An engraver's stepped housing needs its right end closed. The same part ties floor, deck and hood together.

Positions: y rearward from the step, z from the floor's underside, depth inward from the panel's outer face, in mm.

- Floor, top at z 1.9: M4 screws come from below at depth 11, y −135, −40 and 75.
- Deck, underside z 60.2, from the front to the step: needs support. Its edge has a notch 6.5 mm wide at y −132, and needs a 5 mm hole under it at depth 13.5.
- Two 12 mm square rails under the deck, centred on y −151.1 and 9, z 54.2: M4 into their ends.
- Hood, underside z 150.1, behind the step: M3 from above at depth 13.5, y 22 and 48, and at depth 11, y 152.
- X end plate, from y 100 to 160, up to z 142, against the panel's inner face: M4 at y 138, z 28 and 105.
- Belt screws at y 106.5, z 78, 86 and 94 are turned from outside with a key.
- Front wall and rear panel, inner faces at y −157.1 and 160.1: this panel stands between them.

Dry workshop; one a year.

Three neighbours lie flat against this panel's edges, so each edge gets a flange. I cut the stepped outline by laser from 1.9 mm 5052-H32 and bend three 20 mm flanges inward.

Their lengths follow from what stands inside. The floor flange ends at y 92, 8 mm before the X end plate. The deck flange runs from y −143 to −1, between the two rails. The top flange runs from y 6 to 160 and passes above the end plate. Reliefs beside the bends keep the sheet from tearing.

The sheet would hold under three turns of an M4 thread. The floor and top flanges therefore have 5.4 and 4.2 mm holes for pressed-in M4 and M3 nuts, and the screws can be undone often. Screws into the rails and the end plate pass through plain 4.5 mm holes. Three 5 mm holes let the key reach the belt's screws, so tensioning needs no dismantling.

CAD program (build123d, mm):

```python
"""Right panel. y and z are the brief's; x counts from the middle between the housing's two end panels, so the outer face is at x = 200.5 and depth runs toward -x."""

from functools import cache
from typing import NamedTuple
from build123d import *

LEFT = (-1, 0, 0)
RIGHT = (1, 0, 0)
BACK = (0, 1, 0)
DOWN = (0, 0, -1)
UP = (0, 0, 1)
CLEAR = {2: 2.4, 2.5: 2.9, 3: 3.4, 4: 4.5, 5: 5.5}
CLINCH = {3: (4.2, 6.3, 1.5), 4: (5.4, 7.9, 2)}  # self-clinching nuts: shank, body, height
DOWEL_SLOT = 0.6  # how much longer than wide a dowel's slot is; this part has none
LEAD_IN = 0.4  # the chamfer at the mouth of each reamed or bored seat
SHEET = 1.9
FOLD = 2 * SHEET  # outside radius of a bend
RELIEF = 2
DECK_Z = 65
DECK_T = 4.76
UNDER_Z = DECK_Z - DECK_T
HOOD_Z = 152
FRONT_Y = -159
ROOF_Z = HOOD_Z - SHEET
FRAME_HALF = 200.5
INNER_HALF = FRAME_HALF - SHEET
FLANGE = 20
FLOOR_FLANGE, DECK_FLANGE, TOP_FLANGE = (-155, 92), (-143, -1), (6, 160)
FLANGE_X = FRAME_HALF - 11
PANEL_SCREW_Y = (-135, -40, 75)
STUD_X = 187
STUD_Y = (22, 48)
HOOD_SCREW_Y = 152
RAIL_BAR = 12
RAIL_Y = (FRONT_Y + SHEET + RAIL_BAR / 2, 9)
NOTCH_Y = -132
SHAFT_Z = (50, 122)
CHEEK_SIDE_Y = 138
CHEEK_SIDE_Z = (28, 105)
BELT_Y = 106.5
BELT_Z = sum(SHAFT_Z) / 2
YOKE_PITCH = 16


class Bore(NamedTuple):
    """A hole: its mouth, its way in, and the depth of its full diameter. size: its thread or reamed diameter, over length.
    across: the way in which a slot is longer."""

    at: tuple
    along: tuple
    d: float
    depth: float
    kind: str = "plain"
    size: float = 0
    length: float = 0
    blind: bool = False
    across: tuple = None


def plain(d, depth, along, places, blind=False):
    return [Bore(at, along, d, depth, blind=blind) for at in places]


def dowel_slot(hole):
    for width, depth, taper in ((hole.size, hole.length, 0), (hole.size + 2 * LEAD_IN, LEAD_IN, 45)):
        with BuildSketch(Plane(hole.at, x_dir=hole.across, z_dir=hole.along)) as sketch:
            SlotCenterToCenter(DOWEL_SLOT, width)
        extrude(sketch.sketch, amount=depth, taper=taper, mode=Mode.SUBTRACT)


def drill(*groups):
    """Cuts the holes in the part that is being built."""
    low = (Align.CENTER, Align.CENTER, Align.MIN)
    for hole in (hole for group in groups for hole in group):
        if hole.kind == "slot":
            dowel_slot(hole)
        with Locations(Plane(hole.at, z_dir=hole.along)):
            if hole.kind == "sink":
                Cone(hole.size / 2, hole.d / 2, hole.length, align=low, mode=Mode.SUBTRACT)
            elif hole.kind in ("tap", "ream", "counterbore"):
                Cylinder(hole.size / 2, hole.length, align=low, mode=Mode.SUBTRACT)
            Cylinder(hole.d / 2, hole.depth, align=low, mode=Mode.SUBTRACT)
            if hole.kind in ("ream", "seat"):
                r = max(hole.d, hole.size) / 2
                Cone(r + LEAD_IN, r - LEAD_IN, 2 * LEAD_IN, align=low, mode=Mode.SUBTRACT)
            if hole.blind:
                with Locations((0, 0, hole.depth)):
                    Cone(hole.d / 2, 0, 0.3 * hole.d, align=low, mode=Mode.SUBTRACT)


def outline(plane, corners):
    """A sketch through corners (a, b) or (a, b, radius)."""
    with BuildSketch(plane) as sketch:
        Polygon(*[c[:2] for c in corners], align=None)
        for a, b, *r in corners:
            if any(r):
                fillet(sketch.vertices().sort_by_distance((a, b, 0))[0], r[0])
    return sketch.sketch


def prism(axis, corners, start, end, mode=Mode.ADD):
    """Extrudes corners along an axis: (y, z) along x, (x, z) along y, (x, y) along z."""
    plane, way = {"x": (Plane.YZ.offset(start), RIGHT), "y": (Plane.XZ.offset(-start), BACK), "z": (Plane.XY.offset(start), UP)}[axis]
    extrude(outline(plane, corners), amount=end - start, dir=way, mode=mode)


def bend_section(middle, out, up, leg, t):
    with BuildSketch(Plane(middle, x_dir=out, z_dir=Vector(out).cross(Vector(up)))) as section:
        with Locations((0, 2 * t)):
            Circle(2 * t)
            Circle(t, mode=Mode.SUBTRACT)
        Rectangle(2 * t, 2 * t, align=Align.MIN, mode=Mode.INTERSECT)
        if leg:
            with Locations((t, 2 * t)):
                Rectangle(t, leg - 2 * t, align=Align.MIN)
    return section.sketch


def flange(middle, out, up, length, leg=0, t=SHEET):
    """A square bend of inside radius t, with its leg. It starts at middle, on the sheet's outer face."""
    extrude(bend_section(middle, out, up, leg, t), amount=length / 2, both=True)


PANEL_CHEEK_HOLES = plain(CLEAR[4], SHEET, LEFT, [(FRAME_HALF, CHEEK_SIDE_Y, z) for z in CHEEK_SIDE_Z])
PANEL_RAIL_HOLES = plain(CLEAR[4], SHEET, LEFT, [(FRAME_HALF, y, UNDER_Z - RAIL_BAR / 2) for y in RAIL_Y])
PANEL_NUT_HOLES = plain(CLINCH[4][0], SHEET, DOWN, [(FLANGE_X, y, 2 * SHEET) for y in PANEL_SCREW_Y])
PANEL_NOTCH_HOLE = plain(5, SHEET, DOWN, [(STUD_X, NOTCH_Y, UNDER_Z)])
PANEL_HOOD_HOLES = plain(CLINCH[3][0], SHEET, UP, [(*at, ROOF_Z - SHEET) for at in [*[(STUD_X, y) for y in STUD_Y], (FLANGE_X, HOOD_SCREW_Y)]])
PANEL_KEY_HOLES = plain(5, SHEET, LEFT, [(FRAME_HALF, BELT_Y, BELT_Z + k * YOKE_PITCH / 2) for k in (-1, 0, 1)])  # for the key that tensions the belt
PANEL_HOLES = PANEL_CHEEK_HOLES + PANEL_RAIL_HOLES + PANEL_NUT_HOLES + PANEL_NOTCH_HOLE + PANEL_HOOD_HOLES + PANEL_KEY_HOLES
PANEL_BENDS = [(FLOOR_FLANGE, SHEET + FOLD, -1), (DECK_FLANGE, UNDER_Z - FOLD, 1), (TOP_FLANGE, ROOF_Z - FOLD, 1)]  # span, start, way


def panel_outline(flat=0):
    """An end panel as (y, z), up to where its bends start; flat adds the unfolded flanges."""
    ((a0, a1), low, _), ((b0, b1), deck, _), ((c0, c1), top, _) = PANEL_BENDS
    front, step, past = FRONT_Y + RELIEF, RELIEF, RELIEF / 2
    return [(front, low + past), (a0, low + past), (a0, low - flat), (a1, low - flat), (a1, low + past), (a1 + RELIEF, low + past),
            (a1 + RELIEF, SHEET), (c1 - 3, SHEET), (c1, SHEET + 3), (c1, top + flat), (c0, top + flat), (c0, top - past), (step, top - past),
            (step, deck - past), (b1, deck - past), (b1, deck + flat), (b0, deck + flat), (b0, deck - past), (b0 - RELIEF, deck - past),
            (b0 - RELIEF, UNDER_Z), (front, UNDER_Z)]


@cache
def make_right_panel():
    with BuildPart() as panel:
        prism("x", panel_outline(), INNER_HALF, FRAME_HALF)
        for (y0, y1), z, way in PANEL_BENDS:
            flange((FRAME_HALF, (y0 + y1) / 2, z), (0, 0, way), LEFT, y1 - y0, FLANGE)
        drill(PANEL_HOLES)
    return panel.part


result = make_right_panel()
```
